- Drives a bronze worm wheel one tooth a turn, both ways, at 175 rpm and 20 Nm.
- Datum: the point on the worm's axis nearest the wheel's axis; plus is toward the motor.
- Wheel: axis 75 mm away at 90°, 30 teeth, normal module 4, 20° pressure angle, 7.5° right hand, 26 wide.
- Two taper roller bearings of bore 30, the backs of their inner rings at -55.75 and +55.75, their outer faces at ±73.
- Seal for a 30 mm shaft from 82 to 89. The bearing has to pass over its track.
- Input: a 19 mm shaft enters from the plus side as far as 72.5, with a 6 mm key from 79 to 104.
- Tooth load: 6 kN along the axis, 2.2 kN away from the wheel, 1.3 kN across both.
- Room from -83 to 112. It is inserted endways over the wheel, where a 39 mm bar just passes.
- Runs in synthetic oil; 4,000 a year.

Sliding under 6 kN calls for a hard, smooth flank on a tough core. So this is 20MnCr5: turned, threaded with stock, case-hardened and ground. The flanks are involute, which a grinding wheel can finish.

The thread is 38.6 mm over its tips, so it just clears the wheel on the way in. It is 56 mm long, with a 21 mm root. Bending there is 2.2 kN x 118 / 4 + 6 kN x 15.3 / 2 = 111 Nm, and 1.3 kN x 118 / 4 = 38 Nm across it: together 117 Nm, or 129 N/mm². At each end a neck of 20.6 mm, 20 long, lets tool and grinding wheel run out.

Shoulders of 36 mm pass the thrust to the bearings. The seal's track is ground to 29.96, just under the 30.02 journal, so the bearing slides over it.

The input end is hollow, which saves a coupling. Its 19 mm bore is 37 deep, and a groove at the bottom frees the slotting tool. The wall outside that groove is 2.1 mm, and 20 Nm strains it little: about 8 N/mm² in shear.

The part in build123d (millimetres):

```python
"""Worm shaft."""

from collections import namedtuple
from math import acos, cos, pi, radians, sin, tan
from build123d import *

EDGE = 0.4
M6 = 0.02
TRACK = 0.04
KEYS = {14: (5, 3, 2.3), 16: (5, 3, 2.3), 19: (6, 3.5, 2.8), 28: (8, 4, 3.3)}  # DIN 6885, by shaft: width, depth in shaft and in hub
Teeth = namedtuple("Teeth", "module count helix shift backlash z0 z1 addendum", defaults=[1])
CUP_BACK = 73
CONE_BACK = 55.75
WHEEL = Teeth(4, 30, 7.5, -0.21, 0.25, -13, 13)
WORM_D, LEAD = WHEEL.module / sin(radians(WHEEL.helix)), pi * WHEEL.module / cos(radians(WHEEL.helix))
WORM_TIP, WORM_ROOT, WORM_HALF, WORM_END = 38.6, 21, 28, 108  # one start, right hand
RISE = LEAD / 2 / pi
WORM_BASE = RISE / tan(acos(cos(radians(WHEEL.helix)) * cos(radians(20))))  # base radius of the involute (ZI) flanks, which are ground after hardening


def outline(points):
    """A face through the points; a third number rounds that corner."""
    with BuildSketch() as flat:
        with BuildLine():
            Polyline([p[:2] for p in points], close=True)
        make_face()
        for x, y, radius in (p for p in points if len(p) == 3):
            fillet(flat.vertices().sort_by_distance((x, y, 0))[0], radius)
    return flat.sketch


def revolved(points, on=Plane.XY):
    """The solid of a section (r, z), turned about the plane's normal."""
    with BuildPart() as solid:
        with BuildSketch(Plane(on.origin, on.x_dir, -on.y_dir)):
            add(outline(points))
        revolve(axis=Axis(on.origin, on.z_dir))
    return solid.part


def steps(z, *rows, bore=False):
    """The profile (r, z) of diameters in a row, each (d, where it ends), with chamfers on the edges that stand out; a cone also has the d at its end."""
    along, out, points = EDGE if rows[-1][1] > z else -EDGE, -1 if bore else 1, []
    before = rows[0][0] - 2 * out
    for (d, end, *cone), after in zip(rows, [*(row[0] for row in rows[1:]), rows[-1][0] - 2]):
        last = cone[0] if cone else d
        points += [(d / 2 - out * EDGE, z), (d / 2, z + along)] if out * (d - before) > 4 * EDGE and not cone else [(d / 2, z)]
        points += [(d / 2, end - along), (d / 2 - EDGE, end)] if d - after > 4 * EDGE and not (bore or cone) else [(last / 2, end)]
        z, before = end, last
    return list(dict.fromkeys(points))


def within(profile, on=Plane.XY):
    """All between a profile and its axis: a shaft, or the room of a bore."""
    return revolved([(0, profile[0][1]), *profile, (0, profile[-1][1])], on)


def ring(inner, outer, z, high, on=Plane.XY):
    return revolved([(inner / 2, z), (outer / 2, z), (outer / 2, z + high), (inner / 2, z + high)], on)


def hub_keyway(d, z0, z1):
    wide, _, deep = KEYS[d]
    return Solid.make_box(d / 2 + deep, wide, z1 - z0, Plane((0, -wide / 2, z0)))


WORM_ROWS = [(30 + M6, -CONE_BACK), (36, -40), (WORM_TIP, 40), (36, CONE_BACK), (30 + M6, CUP_BACK), (30 - TRACK, WORM_END - 3), (30 - TRACK, WORM_END, 27.3)]
WORM_NECKS = [(WORM_ROOT - 0.4, WORM_TIP + 1, z, 20) for z in (-WORM_HALF - 20, WORM_HALF)]  # tool and grinding wheel run out in them
WORM_SOCKET = (19, 71, 75)  # bore, its floor, the end of the keyway's run-out groove


def run_out(d, floor, end):
    return d - 1, d + 2 * KEYS[d][2] + 1.2, floor, end - floor


def drill_tip(d, floor):
    return floor - 0.5 - (d - 1) / 2 * tan(radians(20))


def keyed_socket(d, floor, end, mouth):
    """The blind keyed bore of a hollow input, with a groove for the slotting tool to run out in."""
    point = [((d - 1) / 2, floor), ((d - 1) / 2, floor - 0.5), (0, drill_tip(d, floor)), (0, mouth)]
    return [revolved(steps(mouth, (d, floor), bore=True) + point), ring(*run_out(d, floor, end)), hub_keyway(d, end - 1, mouth)]


def worm_gap(r):
    """Half the width of the worm's groove at a radius, and the slope of its flank there."""
    here, pitch = acos(WORM_BASE / r), acos(2 * WORM_BASE / WORM_D)
    return LEAD / 4 + RISE * (tan(here) - here - tan(pitch) + pitch), RISE * tan(here) / r


with BuildPart() as groove:
    with BuildLine():
        Helix(LEAD, LEAD, WORM_D / 2)
    with BuildSketch(Plane.XZ):
        with BuildLine():
            low, high = [ThreePointArc(*[(r, side * worm_gap(r)[0]) for r in (WORM_ROOT / 2, WORM_D / 2, WORM_TIP / 2 + 1)]) for side in (-1, 1)]
            add([low, high, Line(low @ 0, high @ 0), Line(low @ 1, high @ 1)])
        make_face()
    sweep(is_frenet=True)
with BuildPart() as worm:
    add(within(steps(1 - CUP_BACK, *WORM_ROWS)))
    add([ring(*neck) for neck in WORM_NECKS], mode=Mode.SUBTRACT)
    for turn in range(-3, 3):
        add(Pos(0, 0, turn * LEAD) * groove.part, mode=Mode.SUBTRACT)
    add(keyed_socket(*WORM_SOCKET, WORM_END), mode=Mode.SUBTRACT)

result = worm.part
```
